Inside a robot's low equipment box, a battery lies below and three electrical units sit above. This part separates them and carries the units.

Datum: the box's outer rear near corner; x forward, y across.

- Inside the walls: x 2 to 457, y 2 to 584. The front near corner is rounded to 48 mm inside.
- Units, with M4 lugs at both ends of their y length: controller 260 × 180 mm, 6.5 kg, lugs 192 apart; drive 180 × 96 mm, 1.3 kg, 108 apart; compressor 200 × 110 mm, 3.8 kg, 122 apart. Each foot reaches 6 mm past its lug holes.
- M8 cap screws at x 24 and 435, y 180 and 480, hold the box down below this level. They go in from above.
- Cables rise at x 42, y 110 and x 403, y 356, through grommets for 50 mm holes.
- The robot crosses thresholds. 120 a year.

Thickness settles this shelf. The units together weigh 11.6 kg, or 114 N. Across 455 mm, a 4 mm plate sags 114 × 455³ / (48 × 210,000 × 3,104) = 0.34 mm; a 2 mm sheet would sag eight times as much. Four millimetres also hold an M4 thread directly, so no nuts are needed underneath, where the battery blocks access.

It is S235, laser-cut to the inside of the box and tapped, then welded to the walls. The front near corner follows their 48 mm radius.

The units stand in a row along y, centred at 165, 345 and 495 mm, with at least 18 mm between their feet. That keeps both long edges free. There, four 20 mm holes let the M8 screws and their key pass to the fixings below, and two 50 mm holes take the cable grommets.

The model, in FreeCAD:

```python
"""Box shelf."""

import math

import FreeCAD as App
import Part
from FreeCAD import Vector

SHEET = 2  # all covers; their threads are clinch nuts


def span(length, middle=0):
    return (middle - length / 2, middle + length / 2)


def grid(xs, ys):
    return [(x, y) for x in xs for y in ys]


FRONT_WAY = (384, 0)
CABLE_WAY = 50
SERVO_DRIVE = (180, 96, 60)
BOX_AT = (-19, -356)
BOX_L = 459
BOX_W = 586
BOX_R = 50
BOX_FOOT_Y = 330
BOX_BOLTS = grid((SHEET + 22, BOX_L - SHEET - 22), span(300, BOX_FOOT_Y))
SHELF_T = 4
SHELF_WAYS = [(42, 110), (FRONT_WAY[0] - BOX_AT[0], FRONT_WAY[1] - BOX_AT[1])]
ARM_CONTROLLER, COMPRESSOR = (260, 180, 125), (200, 110, 130)
BOX_DEVICES = [("Arm controller", ARM_CONTROLLER, (250, 165)), ("Servo drive", SERVO_DRIVE, (240, 345)), ("Compressor", COMPRESSOR, (270, 495))]


def around(centres, points):
    return [(a + x, b + y) for a, b in centres for x, y in points]


def outline(points):
    """A face through corners (x, y), or (x, y, radius) where they are rounded."""
    corners = [Vector(p[0], p[1], 0) for p in points]
    bends = []
    for i, p in enumerate(points):
        corner = corners[i]
        if len(p) > 2 and p[2]:
            radius = p[2]
            back = (corners[i - 1] - corner).normalize()
            ahead = (corners[(i + 1) % len(corners)] - corner).normalize()
            half = back.getAngle(ahead) / 2
            inward = (back + ahead).normalize()
            start = corner + back * (radius / math.tan(half))
            middle = corner + inward * (radius / math.sin(half) - radius)
            end = corner + ahead * (radius / math.tan(half))
            bends.append((start, middle, end))
        else:
            bends.append((corner,))
    edges = []
    for i, bend in enumerate(bends):
        edges.append(Part.LineSegment(bends[i - 1][-1], bend[0]).toShape())
        if len(bend) == 3:
            edges.append(Part.Arc(*bend).toShape())
    return Part.Face(Part.Wire(edges))


def plate(points, t, holes=()):
    """A flat piece with holes [(diameter, places), ...]."""
    part = outline(points).extrude(Vector(0, 0, t))
    bores = [Part.makeCylinder(d / 2, t + 2, Vector(x, y, -1)) for d, places in holes for x, y in places]
    return part.cut(bores) if bores else part


def device_lugs(size):
    return grid((0,), span(size[1] + 12))


def device_taps(devices):
    return [point for _, size, place in devices for point in around([place], device_lugs(size))]


def make_box_shelf():
    edge = [(SHEET, SHEET), (BOX_L - SHEET, SHEET, BOX_R - SHEET), (BOX_L - SHEET, BOX_W - SHEET, 3), (SHEET, BOX_W - SHEET)]
    return plate(edge, SHELF_T, [(20, BOX_BOLTS), (CABLE_WAY, SHELF_WAYS), (4, device_taps(BOX_DEVICES))])


result = make_box_shelf()
Part.show(result)
```
